- Clamps a camera plate against a fixed jaw. Datum: outer face of the carrier's side wall, x outward; y from mid-length; z from the plate's underside; mm.
- Plate: 38 wide, 45° flanks from z 1. It drops in from above when the jaw is open, past a fixed lip that overhangs 2.8 from its root at x −37.6.
- Travel: inner face from x 0 to 6.8.
- Wall: 3.2 thick, under a floor whose underside is at z −3.7. Two slots directly below that floor, |y| 6.85 to 16.65, 3.25 high, deepened to 7.05 for |y| under 11.65.
- M5 stud at z −8.2; its 8.8 collar pushes on the outer face with 300 N.
- Opening spring: 7.4 outside, about 3 long when solid, seated at x −0.8.
- Outdoors, handled daily.
- 20,000 a year.

The stud pushes about 10 mm below the plate's flank, which tips the jaw, and the 45° flank lifts it with up to 300 N. Two tongues 12.6 mm long resist both, pressing up under the floor with about 150 N each, 12 mm from the jaw's face. A blade 3 mm thick alone would see 150 × 12 / 14.3 = 126 MPa; the rib below it brings this to under 50 MPa.

The lip overhangs 2.8 mm at 45°. Fully open, 44.4 − 5.6 = 38.8 mm stays clear, and the plate drops in.

Closed, only 0.8 mm separates the spring's seat from the jaw's face, so a pocket 3.6 mm deep makes room for the coils.

The jaw is die-cast in aluminium along its tongues, without slides, 42 mm long and 6.1 mm thick, and powder-coated. At their roots the tongues have 0.15 mm of play at each side and below, and 0.1 mm above. Powder coat is 0.06 to 0.1 mm thick: on the top and bottom of both tongue and slot it would take 0.24 to 0.4 mm of the 0.25 mm in height, and the jaw would stick. The tongues and the carrier's slots must therefore be masked for coating.

The model, in build123d:

```python
"""Moving jaw, drawn fully open. The brief's x 0 is at x 15.3 here, and its z 0 at z 32.7."""

import math
from build123d import *

BODY = 96
DOVETAIL_Z, DOVETAIL = 33.2, 2.8  # Arca-Swiss plate: 38 wide, flanks at 45 degrees from 1 above its underside
JAW_X = 22.1
JAW_T = 6.1
JAW_HALF_L = 21
JAW_Z = (21.9, 36.8)
TONGUE_Y = (7, 16.5)
TONGUE_Z = (25.9, 28.9)
TONGUE_L = 12.6
TONGUE_SECTION = [(TONGUE_Y, TONGUE_Z[0]), ((TONGUE_Y[0], 11.5), 22.1)]  # span and underside of the blade and of its rib
STUD_Z = 24.5
SPRING_SEAT_D = 7.8
JAW_POCKET = 3.6
ON_FLOOR = (Align.CENTER, Align.CENTER, Align.MIN)


def tan(degrees):
    return math.tan(math.radians(degrees))


def post(start, way, d, length, draft=0):
    """A boss or hole of diameter d at start that runs along way with draft."""
    with BuildPart() as pin:
        with Locations(Plane(start, z_dir=way)):
            if draft:
                Cone(d / 2, d / 2 - length * tan(draft), length, align=ON_FLOOR)
            else:
                Cylinder(d / 2, length, align=ON_FLOOR)
    return pin.part


RIGHT = (1, 0, 0)
LEFT = (-1, 0, 0)
BACK = (0, 1, 0)

bottom, top = JAW_Z
with BuildPart() as jaw:
    with BuildSketch(Plane.YZ.offset(JAW_X)):
        with Locations((0, (bottom + top) / 2)):
            RectangleRounded(2 * JAW_HALF_L, top - bottom, 0.8)
        with Locations((0, STUD_Z)):
            Circle(5.3)
    extrude(amount=JAW_T, taper=1.5)
    chamfer(jaw.faces().sort_by(Axis.X)[-1].edges(), 0.4)
    with BuildPart(mode=Mode.PRIVATE) as lip:
        with BuildSketch(Plane((JAW_X, 0, top - 3), BACK, LEFT)):
            RectangleRounded(2 * JAW_HALF_L, 6, 0.8)
        extrude(amount=DOVETAIL, taper=1.5)
        with BuildSketch(Plane.XZ):
            Polygon((JAW_X, DOVETAIL_Z), (JAW_X - 4, DOVETAIL_Z + 4), (JAW_X - 4, bottom), (JAW_X, bottom), align=None)
        extrude(amount=BODY, both=True, mode=Mode.SUBTRACT)
    add(lip.part)
    for span, under in TONGUE_SECTION:
        with BuildSketch(Plane((JAW_X, 0, (under + TONGUE_Z[1]) / 2), BACK, LEFT)):
            with Locations(*[(side * sum(span) / 2, 0) for side in (-1, 1)]):
                Rectangle(span[1] - span[0], TONGUE_Z[1] - under)
        extrude(amount=TONGUE_L, taper=0.6)
    add(post((JAW_X, 0, STUD_Z), RIGHT, SPRING_SEAT_D + 0.4, JAW_POCKET, 3.5), mode=Mode.SUBTRACT)
    add(post((JAW_X + JAW_POCKET, 0, STUD_Z), RIGHT, 5.7, JAW_T - JAW_POCKET, 4), mode=Mode.SUBTRACT)

result = jaw.part
```
